This panel closes a drone's folded belly frame against twist, carries 6 kg of electrics at up to 3.4 g in flight and up to 8 g at touchdown, and walls them off from the fuel tank below. 25 a year, outdoors.

Datum: centre, underside; y to the tail; mm.
- Frame rim below: M4 at 271 out on all four sides, at 0 and ±190 along.
- Canopy, 2 mm skin, 590 square at 6 up, sloping in at 32.7° front and rear, 36.6° at the sides. M3 screws 13 up, at ±43 and ±129 front and rear, ±85 and ±150 at the sides.
- Leads: 76 (outward) × 58 clear at 285 on the diagonals; 22 grommets at (±125, 243), (-125, -243).
- Filler neck: 43.6 at this level, 40 at its mouth, at (0, 180); the tank has 3.5 of play each way.
- Arms: at this level from 364 out on the diagonals.
- M4 pairs along x: 70 apart at (0, -160); 84 at (0, -225), (0, 108), (85, 190); 60 at (-85, 190); radially 60 at 195 on the diagonals.
- Single M4: (±70, 0), (±102, ±45), (±194, ±45); tapped posts at (±82, ±52); from below (±95, ±95).

One flat sheet can do all of this if the canopy's fixings are folded out of it. I take 2 mm 5052, which folds at a 2 mm radius, and cut it by laser, since all holes in the flat then come from one file and 25 a year need no tool. At touchdown the electrics press with 6 × 8 × 9.81 = 470 N. Spread over a square plate held at its rim, that gives 0.287 × 470 / 2² = 34 MPa; 5052-H32 yields at about 160 MPa, which leaves room for the peaks at holes and feet.

Sixteen tabs, 28 mm wide, fold back over the sheet through 147° at front and rear and 143° at the sides, so they lie flat against the inside of the sloping skin. Their 5 mm holes for M3 rivet nuts are drilled after folding, which keeps bend scatter out of the canopy's pattern.

The electrics and the tank's seats get 5.4 mm holes for M4 clinch nuts, so nobody has to hold a nut under a closed floor. The rim and the four points at (±82, ±52) get plain 4.5 mm holes.

The lead openings have 20 mm corners for an oblong grommet and leave 29 mm of sheet outside them. The filler hole is 54 mm, 5.2 mm clear of the neck all round. The tank can shift by 3.5 mm, and if it twists in its four seats, 134 mm from the centre, the neck at 180 mm moves by 3.5 × 180 / 134 = 4.7 mm. A 48 mm hole, 4 mm clear of the neck's mouth, would leave only 2.2 mm at this level, and its cut edge could chafe the fuel neck.

The model, in build123d:

```python
"""Deck. Closes the frame against twist, carries the electrics and walls them off from the fuel below. The origin is on the centre line, 5 above the sheet's underside"""

import math
from build123d import *

HEADINGS = (-135, -45, 45, 135)  # front right, front left, rear left, rear right
SIDES = (0, 90, 180, 270)
CLEARANCE = {3: 3.4, 4: 4.5, 5: 5.5, 6: 6.6}
CLINCH = {3: (4.2, 6.3, 1.5), 4: (5.4, 7.9, 2), 5: (6.4, 8.7, 2)}  # shank, body and height of self-clinching nuts
RIVET_NUT = (5, 6.5)  # hole and set length, M3
SHEET, SHEET_R = 2, 2
TUB_TOP = -5
TUB_FLOOR = -152
DECK_SCREW_LINE, DECK_SCREWS_AT = 271, (-190, 0, 190)
DECK_CORNER, DECK_TOP = 352, TUB_TOP + SHEET
TAB_WIDTH, TAB_LENGTH, TAB_HOLE = 28, 14, 7
TABS_AT = ((-129, -43, 43, 129), (-150, -85, 85, 150))  # nose and tail, flanks
LOOM_HOLE = (285, 76, 58, 20)  # place, length, width and corners of the deck's openings for each arm's leads
LEAD_HOLES_AT, LEAD_HOLE = [(125, 243), (-125, 243), (-125, -243)], (22, 17)  # to master switch, payload socket and nose; hole and grommet's bore
FILLER_AT = (0, 180)
FILLER_D = 40
BAFFLES_AT = [(x, y) for x in (-95, 95) for y in (-95, 95)]
COVER = 2
CANOPY_HALF = 295
CANOPY_FOOT = 1
CANOPY_TOP = 142
CROWN = (105, 75)  # half width and half depth of the flat top
BATTERY_AT = 148
CAGE_FOOT = 4
CAGE_SCREWS_AT = [(x, y) for x in (-46, 46) for y in (-45, 45)]
BUS_FEET = 70
TRAY_POSTS_AT = [(x, y) for x in (-82, 82) for y in (-52, 52)]
CONTACTOR_AT, FUSE_AT, PAYLOAD_FUSE_AT, CONVERTERS_AT, ARM_FUSE_AT = (0, -160), (0, -225), (-85, 190), [(0, 108), (85, 190)], 195
UNIT_PITCH = {"Contactor": 70, "Fuse": 84, "Converter": 84, "Payload fuse": 60, "Arm fuse": 60}


def sin(angle):
    return math.sin(math.radians(angle))


def cos(angle):
    return math.cos(math.radians(angle))


UP = (0, 0, 1)
DOWN = (0, 0, -1)
OUT = (1, 0, 0)
IN = (-1, 0, 0)
STANDING = (Align.CENTER, Align.CENTER, Align.MIN)
FLIP = Rot(180, 0, 0)


def seat(point, way=UP):
    """Where a screw's head bears; z points out of the head."""
    return Location(Plane(point, z_dir=way))


def seats(points, level, way=UP):
    return [seat((x, y, level), way) for x, y in points]


def both_sides(half):
    """A symmetric outline from its half at positive x."""
    return [*half, *[(-x, y) for x, y in reversed(half) if x]]


def octagon(half, corner):
    side = corner * math.sqrt(2) - half
    return both_sides([(side, -half), (half, -side), (half, side), (side, half)])


def outline(points, plane=Plane.XY, radius=0):
    """A polygon on a plane, facing along its normal."""
    area = sum(a[0] * b[1] - b[0] * a[1] for a, b in zip(points, [*points[1:], points[0]]))
    with BuildSketch(plane) as sketch:
        Polygon(*(points if area > 0 else points[::-1]), align=None)
        if radius:
            fillet(sketch.vertices(), radius)
    return sketch.sketch


def rod(places, d, start, end, mode=Mode.ADD):
    """A cylinder along each place's z."""
    with Locations(*[place * Pos(0, 0, min(start, end)) for place in places]):
        Cylinder(d / 2, abs(end - start), align=STANDING, mode=mode)


def bore(places, d, depth, start=0):
    """A hole under each seat."""
    rod(places, d, -start, -start - depth, Mode.SUBTRACT)


def past_bend(line, angle, thickness=SHEET, radius=SHEET_R):
    """The flange's place after a bend that starts on the x axis of line and folds up, or down if the angle is negative."""
    centre = radius + thickness if angle > 0 else -radius
    return line * Pos(0, 0, centre) * Rot(angle, 0, 0) * Pos(0, 0, -centre)


def fold(line, span, angle, flange, thickness=SHEET, radius=SHEET_R):
    """Adds a bend and the flange beyond it."""
    edge = outline([(span[0], 0), (span[1], 0), (span[1], thickness), (span[0], thickness)], Plane(line * Rot(90, 0, 0)))
    hinge = Axis((0, 0, radius + thickness), OUT) if angle > 0 else Axis((0, 0, -radius), IN)
    revolve(edge, hinge.located(line), abs(angle))
    extrude(outline(flange, Plane(past_bend(line, angle, thickness, radius))), thickness)


DECK_SEATS = [Rot(0, 0, a) * seat((x, DECK_SCREW_LINE, DECK_TOP)) for a in SIDES for x in DECK_SCREWS_AT]
TANK_SEATS = seats(BAFFLES_AT, TUB_FLOOR + SHEET) + seats(BAFFLES_AT, TUB_TOP, DOWN)
SLOPES = [math.degrees(math.atan2(CANOPY_TOP - CANOPY_FOOT, CANOPY_HALF - crown)) for crown in CROWN[::-1]]  # nose and tail, flanks


def tab_line(side):
    """Where the deck's tabs start to fold back, so that they lie against the inside of the canopy."""
    slope, outer = SLOPES[side % 180 // 90], SHEET + SHEET_R
    return CANOPY_HALF - (outer + COVER + (TUB_TOP + outer - CANOPY_FOOT) * cos(slope)) / sin(slope)


CANOPY_SEATS = [
    past_bend(Rot(0, 0, a) * Pos(0, tab_line(a), TUB_TOP), 180 - SLOPES[a % 180 // 90]) * Pos(x, TAB_HOLE, -COVER) * FLIP
    for a in SIDES for x in TABS_AT[a % 180 // 90]
]
BATTERIES = [Rot(0, 0, a) * Pos(BATTERY_AT, 0, DECK_TOP) for a in (0, 180)]
CAGE_SEATS = [place * s for place in BATTERIES for s in seats(CAGE_SCREWS_AT, CAGE_FOOT)]
UNITS = {
    **{name: [Pos(x, y, DECK_TOP) for x, y in spots] for name, spots in (("Contactor", [CONTACTOR_AT]), ("Fuse", [FUSE_AT]), ("Converter", CONVERTERS_AT), ("Payload fuse", [PAYLOAD_FUSE_AT]))},
    "Arm fuse": [Rot(0, 0, a) * Pos(ARM_FUSE_AT, 0, DECK_TOP) for a in HEADINGS],
}
UNIT_SEATS = [place * Pos(s * UNIT_PITCH[name] / 2, 0, 4) for name, places in UNITS.items() for place in places for s in (-1, 1)]
BUS_FOOT_SEATS = seats([(-BUS_FEET, 0), (BUS_FEET, 0)], DECK_TOP + 4)

with BuildPart() as deck:
    with BuildSketch(Plane.XY.offset(TUB_TOP)):
        add(outline(octagon(CANOPY_HALF, DECK_CORNER)))
        Rectangle(2 * tab_line(90), 2 * tab_line(0), mode=Mode.INTERSECT)
        with PolarLocations(LOOM_HOLE[0], 4, 45):
            RectangleRounded(*LOOM_HOLE[1:], mode=Mode.SUBTRACT)
        with Locations(FILLER_AT):
            Circle(FILLER_D / 2 + 7, mode=Mode.SUBTRACT)  # the neck is 43.6 wide here, and moves by 4.7 as the tank twists
        with Locations(*LEAD_HOLES_AT):
            Circle(LEAD_HOLE[0] / 2, mode=Mode.SUBTRACT)
    extrude(amount=SHEET)
    for side in SIDES:
        for x in TABS_AT[side % 180 // 90]:
            half = TAB_WIDTH / 2
            tab = both_sides([(half, 0), (half, TAB_LENGTH - 3), (half - 3, TAB_LENGTH)])
            fold(Rot(0, 0, side) * Pos(x, tab_line(side), TUB_TOP), (-half, half), 180 - SLOPES[side % 180 // 90], tab)
    bore(CANOPY_SEATS, RIVET_NUT[0], SHEET, COVER)
    bore(DECK_SEATS, CLEARANCE[4], SHEET)
    bore(CAGE_SEATS + UNIT_SEATS + BUS_FOOT_SEATS, CLINCH[4][0], SHEET, 4)
    bore(TANK_SEATS[4:], CLINCH[4][0], SHEET)
    bore(seats(TRAY_POSTS_AT, DECK_TOP), CLEARANCE[4], SHEET)

result = deck.part
```
